At the rear of an indoor carrier, two casters share their load through a cross beam that tilts 3 degrees each way. Please design the beam; 500 a year.

Measure from the axis of its pivot, a 25 mm pin that runs lengthwise through the middle and is fixed in the beam. The casters' swivels lie 190 mm to either side. Each caster hangs under a steel mounting plate, whose top is 22 mm above the axis and which reaches inward to 100 mm from the middle. Rubber stops 20 mm across stand 62 mm to either side, with their tops 30 mm below the axis, and should be met at full tilt.

Each caster pushes up with at most 2.8 kN. Its wheel may trail 24 mm further out than the swivel.

Bending in one upright plane suits a plate on edge: 20 mm S355, laser-cut. It is welded to both mounts first and bored for the pin afterwards, so the bore is true to the finished weldment.

The beam is deepest at the pin, 78 mm, where the moment peaks and the bore takes material away. Outward it steps up over the mounts and laps each by 40 mm for the weld. The critical place is the inner end of the lap, where only 24 mm of depth is left: 2,800 x 114/(20 x 24²/6) = 166 MPa, under half of yield. From there it tapers to 14 mm at the tip.

The lower edge lies 26 mm below the axis over the stops, so it meets them at 3 degrees. At that tilt a caster has moved 10 mm up or down.

The part in CadQuery (millimetres):

```python
"""Caster beam."""

import math
import cadquery as cq

SEAT_LEVEL = 50
PLATE = 20
PIN = 25
LEAD_IN = 0.5
PIVOT_Z = 95
BEAM_Y, BEAM_SWING, HUB = 455, 3, 32
REAR_CASTER = (190, BEAM_Y)
CASTER_HEIGHT = 105
MOUNT_THICK = 12
MOUNT_TONGUE = 90
MOUNT_LAP = 40
BUFFER = 20
BUFFER_HEIGHT = 15
BEAM_BUFFER = 62


def tan(angle):
    return math.tan(math.radians(angle))


def buffer_land(reach, level, angle):
    """The height, from the pivot, of an edge that meets its buffer at the end of the swing."""
    return level + BUFFER_HEIGHT + (abs(reach) + BUFFER / 2) * tan(angle) - PIVOT_Z


MOUNT_TOP = CASTER_HEIGHT + MOUNT_THICK - PIVOT_Z

step, land = REAR_CASTER[0] - MOUNT_TONGUE, buffer_land(BEAM_BUFFER, SEAT_LEVEL, BEAM_SWING)
half = [
    (20, -HUB),
    (BEAM_BUFFER - 16, land),
    (step, land),
    (step, MOUNT_TOP),
    (step + MOUNT_LAP, MOUNT_TOP),
    (step + MOUNT_LAP, MOUNT_TOP + 14),
    (step, MOUNT_TOP + 24),
]

# The beam, its corners rounded except where the mounts seat
part = (
    cq.Workplane("XY")
    .polyline(half + [(-x, y) for x, y in half[::-1]])
    .close()
    .extrude(PLATE)
    .edges("|Z")
    .filter(lambda e: abs(e.Center().y - MOUNT_TOP) > 0.01)
    .fillet(6)
)

# An H7 bore for the pivot pin, with a lead-in at both ends
part = (
    part.faces(">Z")
    .workplane(origin=(0, 0, 0))
    .hole(PIN)
    .edges(cq.selectors.RadiusNthSelector(-1))
    .chamfer(LEAD_IN)
)

result = part
```
